From this beam hang a spinning roller, 400 mm long and 27 mm in radius with its cloth, and its 1 kg motor; 12 a year are needed. Taking the roller's axis and middle as datum, a bearing hanger 29 mm above the axis is centred at y = −209.5, with M5 screws at x = ±18 and 4 mm pins at ±7; a second hanger meets the beam's end at y = 202 and a motor plate the other end at y = −273, both with M5 screws at x = ±8 and 4 mm pins at ±19.5, 36.5 mm above the axis. One pin of each pair is a diamond pin, which takes up 0.1 mm in the distance of the two holes. A bracket 80 mm wide holds it from above at the middle by M5 screws at x = −8, y = ±28, a cable and an earth wire are fixed along its back, the cloth pushes up with 30 N, and the end hanger is often removed and must return to its place.

The beam is held only at its middle, so its bending changes how hard the cloth presses. I use a plain bar of 6061-T6, milled to 475 x 50 x 15 mm.

With the push centred, 15 N at each bearing, 169.5 mm out from the bracket's edge, bends it by 15 x 169.5³ / (3 x 69,000 x 14,063) = 0.025 mm. The underside clears the cloth by 2 mm.

Both hangers and the motor plate are placed by two pins each. In both ends the holes are 3.98 mm, so the pins stay in the beam when a hanger or the motor plate comes off. Under the beam they are 4.02 mm and slide over pins fixed in the hanger.

The end threads are 13 mm deep, because the idle hanger's screws are undone at every change of cloth. Small M4 threads along the back take four cable clips and the earth wire.

The model, in CadQuery:

```python
"""Roller beam. z = 0 is its underside, 29 mm above the roller's axis; x and y are measured from the roller's axis and middle."""

import math
import cadquery as cq

SIDES = (-1, 1)
PITCH = {2: 0.4, 3: 0.5, 4: 0.7, 5: 0.8, 6: 1, 8: 1.25, 12: 1.5}
TAP_DRILL = {2: 1.6, 3: 2.5, 4: 3.3, 5: 4.2, 6: 5, 8: 6.8, 12: 10.5}
CLEARANCE = {3: 3.4, 4: 4.5, 5: 5.5, 6: 6.6, 8: 9}
COUNTERBORE = {3: 6.5, 4: 8, 5: 10, 6: 11}
DRILL_POINT = 118
LEAD_IN = 0.5
DOWEL_TIGHT = 3.98
DOWEL_SLIDING = 4.02
ROLLER_L = 400
BEAM_W = 50
BEAM_T = 15
BEAM_Y0 = -273
HANGER_T = 15
HANGER_GAP = 2
HANGER_Y = ROLLER_L / 2 + HANGER_GAP
HANGER_SCREW_X, HANGER_DOWEL_X = 18, 7
BEAM_END_SCREW_X, BEAM_END_DOWEL_X = 8, 19.5
BEAM_CLIP_YS, BEAM_EARTH_Y = (-180, -70, 70, 182), -228  # the last clip is turned up
ANGLE_FOOT_SCREWS = [(-8, side * 28) for side in SIDES]


def drill_point(d):
    return d / 2 / math.tan(math.radians(DRILL_POINT / 2))


def turned(profile):
    """A solid of revolution about z, from (radius, z) corners."""
    return cq.Workplane("XZ").polyline(profile).close().revolve(360, (0, 0), (0, 1)).val()


def tapped(size, depth):
    """The cutter of a blind tapped hole, up from z = 0. Threads stand at their major diameter."""
    r, top = TAP_DRILL[size] / 2, size / 2
    bottom = depth + 3 * PITCH[size]
    return turned([(0, 0), (top, 0), (top, depth), (r, depth), (r, bottom), (0, bottom + drill_point(2 * r))])


def reamed(d, depth):
    """The cutter of a blind dowel hole with a lead-in, up from z = 0."""
    r = d / 2
    return turned([(0, 0), (r + LEAD_IN, 0), (r, LEAD_IN), (r, depth), (0, depth + drill_point(d))])


def placed(cutter, face, points):
    """The cutter at each of the points, pointing along the normal of the workplane."""
    return face.pushPoints(points).eachpoint(lambda loc: cutter.moved(loc), True)


HANGER_MIDDLE = -HANGER_Y - HANGER_T / 2
BEAM_SINK = 5.5

# each of these workplanes looks into the beam
underside = cq.Workplane("XY")
motor_end = cq.Workplane("ZX", origin=(0, BEAM_Y0, BEAM_T / 2))
idle_end = cq.Workplane("XZ", origin=(0, HANGER_Y, BEAM_T / 2))
cable_side = cq.Workplane("YZ", origin=(-BEAM_W / 2, 0, BEAM_T / 2))

beam = (
    cq.Workplane("XY", origin=(0, BEAM_Y0, 0))
    .box(BEAM_W, HANGER_Y - BEAM_Y0, BEAM_T, centered=(True, False, False))
    .faces(">Z")
    .workplane(origin=(0, 0, 0))
    # hanger screws
    .pushPoints([(side * HANGER_SCREW_X, HANGER_MIDDLE) for side in SIDES])
    .cboreHole(CLEARANCE[5], COUNTERBORE[5], BEAM_SINK)
    # bracket screws
    .pushPoints(ANGLE_FOOT_SCREWS)
    .hole(5)
)

# hanger dowels
beam = beam.cut(
    placed(reamed(DOWEL_SLIDING, 10), underside, [(side * HANGER_DOWEL_X, HANGER_MIDDLE) for side in SIDES])
)

# motor plate screws and dowels
beam = beam.cut(placed(tapped(5, 13), motor_end, [(0, side * BEAM_END_SCREW_X) for side in SIDES]))
beam = beam.cut(placed(reamed(DOWEL_TIGHT, 10), motor_end, [(0, side * BEAM_END_DOWEL_X) for side in SIDES]))

# idle hanger screws and dowels
beam = beam.cut(placed(tapped(5, 13), idle_end, [(side * BEAM_END_SCREW_X, 0) for side in SIDES]))
beam = beam.cut(placed(reamed(DOWEL_TIGHT, 10), idle_end, [(side * BEAM_END_DOWEL_X, 0) for side in SIDES]))

# cable clips and earth screw
beam = beam.cut(placed(tapped(4, 7), cable_side, [(y, 0) for y in BEAM_CLIP_YS]))
beam = beam.cut(placed(tapped(4, 8), cable_side, [(BEAM_EARTH_Y, 0)]))

result = beam
```
